Two small windows per instrument keep spilled samples in a cuvette pocket away from the optics on either side. At 1,000 instruments that makes 2,000 a year.

Each lies in a 4.5 mm bore in an aluminium block, against a lip with a 3.5 mm hole; the parallel beam fills that hole. On one side the bore is only 2.15 mm deep from the lip, and a lens rests on its outer end and dips 0.6 mm into it. Light from 190 to 1100 nm must pass. The window meets water and 70% ethanol, and is cleaned with a swab at about 2 N.

Ordinary glass absorbs at 190 nm, so this is UV-grade quartz, cored from sheet that is already polished on both faces. No face needs work after cutting.

The disc is 4.4 mm across. That leaves 0.05 mm all round for epoxy in the 4.5 mm bore, and a 0.45 mm ring bearing on the lip outside the beam. The bond is also the seal, so nothing has to clamp the glass.

Between lip and lens there is 2.15 − 0.6 = 1.55 mm. A thickness of 1 mm keeps about 0.55 mm clear of the lens, and is ample for a swab over a 3.5 mm hole. Both sides use the same disc.

CAD program (CadQuery, mm):

```python
"""Window."""

import cadquery as cq

WINDOW_D = 4.4
WINDOW_T = 1

result = cq.Workplane("XY").circle(WINDOW_D / 2).extrude(WINDOW_T)
```
